- Upper half of the clamp that holds four quadcopter arms. It lies flat on their roots.
- Datum: middle of the frame. The arms are 15 mm wide, with axes through (±15.25, ±15.25), running outward at 53.65° to the x axis.
- M3 screws come up from below on each axis, at that point and 21 mm further out. They are tightened to 0.9 N m with no room for a spanner above.
- 5 mm posts stand beside it at (±28, ±15.25).
- Flight boards mount above it on a 30.5 mm square (M3) or a 20 mm square (M2).
- In a bad landing an arm levers up against it with 610 N at the outer screw.
- Outdoor use. 2,000 a year, after a first set for checking fits on the bench.

With no spanner above, the threads have to stay in the plate. Eight 4.2 mm holes take M3 press nuts from the top, so the screws pull the flanges down on to the sheet. The holes are routed to size and left unchamfered for the knurl, which holds about 2 N m against the 0.9 N m of tightening.

A nut reaches 2.5 mm deep, so the plate is 3 mm; at 2 mm the nut would stand on the arm and spoil the clamp. The sheet is phenolic laminate for the bench set and carbon for flight.

The outline is an X whose ears end in a 7.5 mm radius round the outer screws, leaving 5.4 mm of sheet outside each outer nut hole. Scallops of 25.5 mm radius join the ears, whose straight edges pass the posts by about 0.3 mm.

The inner nuts already form the 30.5 mm square. Four 2.2 mm holes add the 20 mm one. A 20 mm opening in the middle and a slot in each ear complete it.

The model, in CadQuery:

```python
"""Centre plate. The short X that lies on the arm roots and carries the press nuts."""

import math
import cadquery as cq

WHEELBASE = 300  # between diagonal motors
PROP_D, PROP_GAP = 178, 5  # standard 7 inch propellers; the gap fore and aft takes the arms' swing on their screws and their bow under thrust
STACK = 30.5  # standard flight controller square, M3
MINI_STACK = 20  # standard small board square, M2
CLAMP_PITCH = 21  # between the two screws of an arm
CENTRE_T = 3
M2_CLEAR = 2.2
ARM_W = 15
SCALLOP_R = 25.5
WELL_D = 20  # the opening in the middle
EAR_SLOT = (10, 2.5)
NUT_HOLE = 4.2  # standard hole of an M3 press nut
MOTOR_X = (PROP_D + PROP_GAP) / 2
MOTOR_Y = math.sqrt((WHEELBASE / 2) ** 2 - MOTOR_X**2)
QUARTERS = [(1, 1), (-1, 1), (-1, -1), (1, -1)]
ARM_ANGLE = math.degrees(math.atan2(MOTOR_Y - STACK / 2, MOTOR_X - STACK / 2))
ARM_PLANE = cq.Plane(
    origin=(STACK / 2, STACK / 2, 0),
    xDir=(MOTOR_X - STACK / 2, MOTOR_Y - STACK / 2, 0),
    normal=(0, 0, 1),
)


def on_arm(along, across=0):
    """A point of the rear right arm, in the frame's plan."""
    return ARM_PLANE.toWorldCoords((along, across, 0)).toTuple()[:2]


def edge_at(across, x=None, y=None):
    """Where an edge of the rear right arm has the given x or y."""
    (x0, y0), slope = on_arm(0, across), math.tan(math.radians(ARM_ANGLE))
    return (x, y0 + (x - x0) * slope) if y is None else (x0 + (y - y0) / slope, y)


def four(x, y):
    return [(sx * x, sy * y) for sx, sy in QUARTERS]


INNER_SCREWS, OUTER_SCREWS = four(*on_arm(0)), four(*on_arm(CLAMP_PITCH))

# one quarter with the rounded tongue that lies on an arm's root, mirrored to the full X
plate = (
    cq.Workplane("XY")
    .moveTo(0, 0)
    .lineTo(*edge_at(-ARM_W / 2, y=0))
    .lineTo(*on_arm(CLAMP_PITCH, -ARM_W / 2))
    .threePointArc(on_arm(CLAMP_PITCH + ARM_W / 2), on_arm(CLAMP_PITCH, ARM_W / 2))
    .lineTo(*edge_at(ARM_W / 2, x=0))
    .close()
    .extrude(CENTRE_T)
    .mirror("YZ", union=True)
    .mirror("XZ", union=True)
)

# scallops between the ears
plate = (
    plate.edges("|Z")
    .filter(lambda e: min(abs(e.Center().x), abs(e.Center().y)) < 1e-3)
    .fillet(SCALLOP_R)
)

plate = (
    plate.faces(">Z")
    .workplane(origin=(0, 0, CENTRE_T))
    .hole(WELL_D)
    .pushPoints(INNER_SCREWS + OUTER_SCREWS)
    .hole(NUT_HOLE)
    .rarray(MINI_STACK, MINI_STACK, 2, 2)
    .hole(M2_CLEAR)
)
for (sx, sy), place in zip(QUARTERS, four(*on_arm(CLAMP_PITCH / 2))):
    plate = plate.pushPoints([place]).slot2D(*EAR_SLOT, angle=sx * sy * ARM_ANGLE).cutThruAll()

result = plate
```
